Design the shaft that spins a scanner's mirror drum at 3,000 rpm with up to 0.1 N m. Measured from the front bearing's outer face toward the motor, two 10 x 22 x 6 mm bearings lie at 0 and 20 mm, the motor's 10.05 mm bore magnet at 40 to 54 mm, an M10 x 0.75 nut follows it, the motor cap's 9 mm hole lies at 61 to 67.5 mm, and a code disc with a 6 mm bore seats at 68 mm. On the other side the 0.25 kg drum, centred at -33 mm, has a 10 mm socket 11.5 mm deep from its face at -9 mm, with two opposed M4 set screws at -15.5 mm; the housing's 19 mm opening lies at -2 to 0 mm and must keep cement dust out without rubbing. Yearly number: 150.

The drum overhangs, so stiffness comes first. With 0.25 kg held 36 mm ahead of the front bearing and bearings 20 mm apart, a 10 mm steel shaft sags 0.0006 mm. That puts its first resonance near 600 Hz with rigid bearings, far above the 50 Hz of rotation.

I turn it from 303 stainless and grind the seats. The bearing seat is 10.004 mm, the middle of k5 (10.001 to 10.007 mm), for a light press. At 10.01 mm it would press by at least 0.010 mm, which can use up the bearings' inner clearance. Their bores may be 0.008 mm under size, so even k5 can press by 0.015 mm: I choose bearings with the larger C3 clearance. One nut clamps the inner rings, their spacers and the magnet against a 13 mm step, which touches only the inner ring. An 8.8 mm groove ends the thread.

In front stands an 18.4 mm collar. It squares up the drum's face, and in the 19 mm opening it leaves a 0.3 mm gap that hinders dust without friction. Cement grains are mostly finer than 0.1 mm, so the gap alone does not keep them out: I choose bearings with non-contact seals (2RZ), which hold back what passes the collar and don't rub either.

The nose is 9.99 mm and 10 mm long, with two flats 9 mm apart, so the set screws hold without burring the seat. The tail steps to 8 mm, which clears the motor cap by 0.5 mm all round, and then to 5.99 mm, and the disc stops on that shoulder.

The part in build123d (millimetres):

```python
"""Spindle. z runs from the drum's middle toward the motor; the front bearing's outer face, from which the brief measures, is at z = 33."""

from typing import NamedTuple
from build123d import *

LEAD = 0.5
PRESS, SLIDE = 0.004, 0.01  # the bearing seat is in the middle of k5; drum and code disc slide on


class Turned(NamedTuple):
    """A round piece along z: contours as (diameter, z) points, grooves and inner reliefs as (diameter, from, to)."""
    outside: list
    inside: list = ()
    grooves: list = ()
    reliefs: list = ()


def stepped(*row, lead=LEAD, bore=False, sharp=None):
    """The contour z, diameter, z, diameter, ..., z, with a lead-in chamfer on each outside corner but the one at level sharp."""
    levels, sizes, sign, points = row[0::2], row[1::2], -1 if bore else 1, []
    for k, d in enumerate(sizes):
        first, last = (min(lead, max(sign * (d - sizes[n]), 0) / 6) if 0 <= n < len(sizes) else lead for n in (k - 1, k + 1))
        first, last = (round(c, 1) if c >= 0.25 and z != sharp else 0 for c, z in ((first, levels[k]), (last, levels[k + 1])))
        points += [(d - 2 * sign * first, levels[k]), (d, levels[k] + first)][not first:]
        points += [(d, levels[k + 1] - last), (d - 2 * sign * last, levels[k + 1])][:1 + bool(last)]
    return points


def pair(dx, dy, z, centre=(0, 0)):
    return [(centre[0] + s * dx / 2, centre[1] + s * dy / 2, z) for s in (1, -1)]


ROTOR_END = 24
SPINDLE_BEARING = (10, 22, 6)  # 6900, with non-contact seals (2RZ) and C3 clearance
SPINDLE_D, SPINDLE_BORE, SPINDLE_BEARING_W = SPINDLE_BEARING
CARRIER_SET_Z, NOSE_FLAT, NOSE_FLAT_W, NOSE_Z = 17.5, 4.5, 5, 14
SPINDLE_BEARING_Z = 33
SPINDLE_SPACER_L = 14
INNER_RING_STOP = 13
SPINDLE_COLLAR = 18.4
REAR_BEARING_Z = SPINDLE_BEARING_Z + SPINDLE_BEARING_W + SPINDLE_SPACER_L
MAGNET_Z = REAR_BEARING_Z + SPINDLE_BEARING_W + SPINDLE_SPACER_L
MAGNET_L = 14
NUT_Z = MAGNET_Z + MAGNET_L
TAIL_Z, TAIL_SHOULDER, DISC_Z, TAIL_D, TAIL_END = 93, 8, 101, 6, 108  # the code disc stops on the shoulder
SPINDLE = Turned(stepped(NOSE_Z, SPINDLE_D - SLIDE, ROTOR_END, SPINDLE_COLLAR, SPINDLE_BEARING_Z - 0.7, INNER_RING_STOP, SPINDLE_BEARING_Z, SPINDLE_D + PRESS,
                         NUT_Z, SPINDLE_D, TAIL_Z, TAIL_SHOULDER, DISC_Z, TAIL_D - SLIDE, TAIL_END), grooves=[(8.8, NUT_Z - 1.5, NUT_Z + 0.5)])


def half_section(turned):
    """What a turned piece is revolved from."""
    out = [(d / 2, z) for d, z in turned.outside]
    back = [(d / 2, z) for d, z in reversed(turned.inside)] or [(0, out[-1][1]), (0, out[0][1])]
    reach = max(r for r, _ in out)
    with BuildSketch(Plane.XZ) as section:
        Polygon(*out, *back, align=None)
        for d, z0, z1 in turned.grooves:
            with Locations((d / 2, z0)):
                Rectangle(reach, z1 - z0, align=Align.MIN, mode=Mode.SUBTRACT)
        for d, z0, z1 in turned.reliefs:
            with Locations((0, z0)):
                Rectangle(d / 2, z1 - z0, align=Align.MIN, mode=Mode.SUBTRACT)
    return section.sketch


with BuildPart() as spindle:
    revolve(half_section(SPINDLE), Axis.Z)
    with Locations(*pair(2 * NOSE_FLAT + SPINDLE_D, 0, CARRIER_SET_Z)):  # flats for the rotor's set screws
        Box(SPINDLE_D, SPINDLE_D, NOSE_FLAT_W, mode=Mode.SUBTRACT)

result = spindle.part
```
